The stone table of a measuring machine rests on a stand whose top is 430 mm above the floor, and this member runs front to back along each side of it, on 100 mm square legs centred 475 mm either side of its middle, with 100 mm square crossbars meeting its inner face at 0 and ±475 mm. From the same middle, the left side carries a table mount at 0 and tilt stops at ±400 mm, and the right side carries mounts at ±400 mm; each has an M16 stud that comes down through a 10 mm seat plate, 66 × 120 mm, and reaches up to 15 mm below the member's top face. The worst load is 13 kN on the left middle mount, the room is indoors with some coolant about, and 600 pieces a year should serve either side.

Square tube, 100 × 100 × 5 in S235, matches the legs and crossbars, so their ends are sawn square and need no shaping. Two walls of each end meet a flat face of the rail; the other two land on its 10 mm corner radii, where the gap opens from 1.3 mm to 10 mm across the wall and is filled with a flare-bevel weld. It is sawn to 1050 mm, which brings its ends flush with the outer faces of the legs.

The middle mount decides the section. Taken as a beam on the two legs alone, the tube sees 13,000 × 950 / 4 = 3.1 kN m. At the weakest section, through the stud hole, the modulus is about 47,600 mm³, so the stress is 65 MPa against a yield of 235.

Three 18 mm holes in the top wall, at 0 and ±400 mm, let the M16 studs pass freely; their threads are in the seat plates. The right side leaves its middle hole unused, which is cheaper than keeping two kinds of rail. The finished stand is powder coated against coolant.

The part in FreeCAD (millimetres):

```python
"""Stand rail."""

import FreeCAD as App
import Part
from FreeCAD import Vector

STAND_L = 1050
TUBE, TUBE_WALL, TUBE_R = 100, 5, 10
SEAT_Y = 400


def bar(w, h, r, length):
    """A bar along y, centred on the origin, with its long edges rounded."""
    box = Part.makeBox(w, length, h, Vector(-w / 2, -length / 2, -h / 2))
    long_edges = [
        e for e in box.Edges
        if abs(e.Vertexes[0].Point.y - e.Vertexes[-1].Point.y) > length / 2
    ]
    return box.makeFillet(r, long_edges)


def tube(w, h, wall, r, length):
    outer = bar(w, h, r, length)
    inner = bar(w - 2 * wall, h - 2 * wall, r - wall, length)
    return outer.cut(inner)


rail = tube(TUBE, TUBE, TUBE_WALL, TUBE_R, STAND_L)
for k in (-1, 0, 1):
    rail = rail.cut(Part.makeCylinder(18 / 2, TUBE, Vector(0, k * SEAT_Y, 0)))

result = rail
Part.show(result)
```
